A scissor jack under a trailer stands on two of these arms, which rise from its foot to the elbows. Take the foot pivot as datum.

- Turns on a 12.7 mm sleeve at the foot, between walls 52.6 mm apart, and on a 26 mm pin 280 mm away.
- Folds inside an upper arm that is 53 mm wide inside.
- Swings from 4 to 74 degrees above level.
- Must turn equally and oppositely to the other lower arm, whose pivot is 52 mm away. Both should be the same piece.
- The foot's floor is 34.5 mm below the pivot, with a 5 mm inside corner radius along its walls.
- Carries 14.2 kN in compression, pin to pin.
- A 14 mm screw runs lengthwise between the arms.
- Road spray, mud and salt; folded, it must not hold water.
- 200,000 a year.

Two arms that must turn together call for teeth, and using one piece for both decides where the teeth go. I put three on each wall's inner end, at a 26 mm pitch radius and ten to the circle. One wall's teeth sit half a pitch from the other's, so the arm meshes with a copy turned end for end.

At 200,000 a year a progressive die pays. The arm is a 2.5 mm S355 channel, 52 mm wide, powder coated. That leaves 0.3 mm a side in the foot and 0.5 mm in the upper arm, so the 190 mm stiffening ribs on the walls are pressed inwards.

On the sleeve the bearing pressure is 14,200 / (2 x 2.5 x 12.7) = 224 MPa. The tooth tips reach 30.8 mm, which just clears the foot's inside corner. Folded, the web lies underneath, so three 12.5 mm holes drain it.

The model, in FreeCAD:

```python
"""Lower arm, drawn upside down: the foot pivot is at the origin, y runs toward the elbow, and z toward the web, which lies underneath in the folded jack."""

import math
import FreeCAD as App
import Part
from FreeCAD import Vector

ARM = 280  # pivot to trunnion
PIVOT_Y = 26  # half the bolt spacing, and the pitch radius of the teeth
ARM_T, ARM_R = 2.5, 4  # sheet, inside bend radius
UPPER_W, SIDE_PLAY = 58, 0.5
LOWER_W = UPPER_W - 2 * (ARM_T + SIDE_PLAY)  # nests in the upper arm
WEB_Z, WALL_EDGE = 27, 12  # the web's outer face over the line of the pivots, and the walls' free edge under it
EAR_R, EAR_OUT = 20, 2  # the ear's round end, and its centre beyond the trunnion
EAR_ROOT = 240  # the wall deepens from here, so that there is no neck beside the trunnion
PIVOT_HOLE, EAR_HOLE = 13, 26.4
WEB_FROM, WEB_TO, WEB_CORNER_R = 12, 255, 3
INNER_NOTCH, OUTER_NOTCH = 10, 6  # depth of the arcs that end the web
DRAIN_D, DRAINS = 12.5, range(61, 214, 76)  # in the lower arms
HUMP_H = 6
WALL_RIB_Y, WALL_RIB_Z, WALL_RIB = 145, 4, (190, 8, 2)  # in the lower arms
TEETH, WALL_TEETH, PRESSURE, BACKLASH = 10, 3, 27, 0.5  # to the full circle and on a wall; the backlash allows for the coat and the pivots' play
TIP_R, ROOT_R, TIP_FILLET, ROOT_FILLET = 30.8, 20.6, 0.8, 2.5  # a contact ratio of 1.13
FAR_TOOTH = 185  # the last one, in degrees from the arm's length, away from the web
DRIVE_TOOTH = FAR_TOOTH - 180 / TEETH


def polar(radius, angle):
    """A point around the foot pivot, in degrees from y toward z."""
    angle = math.radians(angle)
    return Vector(0, radius * math.cos(angle), radius * math.sin(angle))


def path(start, steps):
    """Edges from point to point. A step is its end and the centre of its arc, or None for a line."""
    edges = []
    for end, center in steps:
        if center is None:
            edges.append(Part.makeLine(start, end))
        else:
            out = (start + end) * 0.5 - center
            middle = center + out * ((end - center).Length / out.Length)
            edges.append(Part.Arc(start, middle, end).toShape())
        start = end
    return edges


def tooth(angle):
    """The steps around one stub tooth. Each flank is the involute's arc at the pitch point."""
    half = 90 / TEETH - math.degrees(BACKLASH / 4 / PIVOT_Y)
    base_r = PIVOT_Y * math.cos(math.radians(PRESSURE))
    flank_r = PIVOT_Y * math.sin(math.radians(PRESSURE))

    def fillet_angle(from_pivot, from_flank):
        """Where a fillet's centre lies, given its distances from the pivot and the flank's centre."""
        cosine = (from_pivot**2 + base_r**2 - from_flank**2) / (2 * from_pivot * base_r)
        return half - PRESSURE + math.degrees(math.acos(cosine))

    root_angle = fillet_angle(ROOT_R + ROOT_FILLET, flank_r + ROOT_FILLET)
    tip_angle = fillet_angle(TIP_R - TIP_FILLET, flank_r - TIP_FILLET)
    steps = []
    for side in (-1, 1):
        flank = polar(base_r, angle + side * (half - PRESSURE))
        root = polar(ROOT_R + ROOT_FILLET, angle + side * root_angle)
        tip = polar(TIP_R - TIP_FILLET, angle + side * tip_angle)
        points = [
            polar(ROOT_R, angle + side * root_angle),
            flank + (root - flank) * (flank_r / (flank_r + ROOT_FILLET)),
            flank + (tip - flank) * (flank_r / (flank_r - TIP_FILLET)),
            polar(TIP_R, angle + side * tip_angle),
        ]
        centers = [root, flank, tip]
        if side > 0:
            points.reverse()
            centers.reverse()
        steps += zip(points, [Vector()] + centers)
    return steps


def wall_outline(last_tooth):
    """An arm's wall in (y, z), run on past the web."""
    start = Vector(0, -math.sqrt(ROOT_R**2 - EAR_R**2), EAR_R)
    steps = []
    for i in range(WALL_TEETH):
        steps += tooth(i * 360 / TEETH - last_tooth)

    # the free edge, rounded into the toothed end and toward the ear
    edge_r = 15
    slope = math.atan2(EAR_R - WALL_EDGE, ARM + EAR_OUT - EAR_ROOT)
    near = Vector(0, math.sqrt((ROOT_R + edge_r) ** 2 - (WALL_EDGE + edge_r) ** 2), -WALL_EDGE - edge_r)
    far = Vector(0, EAR_ROOT - edge_r * math.tan(slope / 2), -WALL_EDGE - edge_r)
    chord = 2 * EAR_R * math.sin(slope)
    ear_from = Vector(0, ARM + EAR_OUT - chord * math.cos(slope), -EAR_R + chord * math.sin(slope))
    ear_to = Vector(0, ARM + EAR_OUT, EAR_R)
    steps += [
        (near * (ROOT_R / (ROOT_R + edge_r)), Vector()),
        (near + Vector(0, 0, edge_r), near),
        (far + Vector(0, 0, edge_r), None),
        (far + Vector(0, edge_r * math.sin(slope), edge_r * math.cos(slope)), far),
        (ear_from, None),
    ]
    ear = Part.Arc(ear_from, Vector(0, ARM + EAR_OUT + EAR_R, 0), ear_to).toShape()

    # the web's length, with its corners
    top = WEB_Z + 2 * HUMP_H
    corner_z = EAR_R + WEB_CORNER_R
    web = [
        (Vector(0, WEB_TO + WEB_CORNER_R, EAR_R), None),
        (Vector(0, WEB_TO, corner_z), Vector(0, WEB_TO + WEB_CORNER_R, corner_z)),
        (Vector(0, WEB_TO, top), None),
        (Vector(0, WEB_FROM, top), None),
        (Vector(0, WEB_FROM, corner_z), None),
        (Vector(0, WEB_FROM - WEB_CORNER_R, EAR_R), Vector(0, WEB_FROM - WEB_CORNER_R, corner_z)),
        (start, None),
    ]
    return Part.Face(Part.Wire(path(start, steps) + [ear] + path(ear_to, web)))


def lower_walls():
    """Their teeth lie half a pitch apart, so that the arm meshes with a copy of itself."""
    return [wall_outline(last_tooth) for last_tooth in (FAR_TOOTH, DRIVE_TOOTH)]


def web_cuts(width):
    """The arcs that end an arm's web, seen from above."""
    flat = width / 2 - ARM_T - ARM_R
    cuts = []
    for y, depth in ((WEB_FROM, INNER_NOTCH), (WEB_TO, -OUTER_NOTCH)):
        right, left = Vector(flat, y, 0), Vector(-flat, y, 0)
        arc = Part.Arc(right, Vector(0, y + depth, 0), left).toShape()
        face = Part.Face(Part.Wire([arc, Part.makeLine(left, right)]))
        cuts.append(face.extrude(Vector(0, 0, 2 * WEB_Z)))
    return cuts


def channel_form(width, inset):
    """A channel's outer face (inset 0) or inner face (inset ARM_T), as a block."""
    w = width - 2 * inset
    top = WEB_Z - inset
    block = Part.makeBox(w, ARM + 100, 80, Vector(-w / 2, -50, top - 80))
    bends = [
        e for e in block.Edges
        if all(abs(v.Z - top) < 0.01 for v in e.Vertexes)
        and abs(e.Vertexes[0].X - e.Vertexes[1].X) < 0.01
    ]
    return block.makeFillet(ARM_R + ARM_T - inset, bends)


def bead(length, width, height, edge):
    """An embossed rib along x: a flat top with flanks at 45 degrees."""
    straight = length - width
    foot = width / 2 + height
    section = Part.makePolygon([
        Vector(-straight / 2, -foot, 0),
        Vector(-straight / 2, foot, 0),
        Vector(-straight / 2, width / 2, height),
        Vector(-straight / 2, -width / 2, height),
        Vector(-straight / 2, -foot, 0),
    ])
    middle = Part.Face(section).extrude(Vector(straight, 0, 0))
    half_cone = Part.makeCone(foot, width / 2, height, Vector(), Vector(0, 0, 1), 180)
    ends = [
        half_cone.rotated(Vector(), Vector(0, 0, 1), -90 * side).translated(Vector(side * straight / 2, 0, 0))
        for side in (1, -1)
    ]
    rib = middle.fuse(ends).removeSplitter()
    top = [e for e in rib.Edges if all(abs(v.Z - height) < 0.01 for v in e.Vertexes)]
    return rib.makeFillet(edge, top)


def arm(width, outer, inner, walls, hole_d, holes):
    """A channel between two forms, trimmed to its toothed walls (right, left) and its web."""
    right, left = walls
    pivots = [
        Part.makeCylinder(d / 2, 2 * width, Vector(-width, y, 0), Vector(1, 0, 0))
        for y, d in ((0, PIVOT_HOLE), (ARM, EAR_HOLE))
    ]
    cuts = web_cuts(width) + [Part.makeCylinder(hole_d / 2, 2 * WEB_Z, Vector(0, y, 0)) for y in holes]
    blank = right.extrude(Vector(width, 0, 0)).fuse(left.extrude(Vector(-width, 0, 0)))
    channel = blank.common(outer).cut(inner).removeSplitter()
    return channel.cut(pivots).cut(cuts)


part = arm(LOWER_W, channel_form(LOWER_W, 0), channel_form(LOWER_W, ARM_T), lower_walls(), DRAIN_D, DRAINS)
rib = bead(*WALL_RIB, ARM_T / 2)
for side in (1, -1):
    inward = Vector(-side, 0, 0)
    turn = App.Rotation(Vector(0, 1, 0), Vector(0, 0, -side), inward, "ZXY")
    outside = rib.copy()
    outside.Placement = App.Placement(Vector(side * LOWER_W / 2, WALL_RIB_Y, WALL_RIB_Z), turn)
    part = part.fuse(outside.translated(inward * ARM_T))
    part = part.cut(outside)

result = part.removeSplitter()
Part.show(result)
```
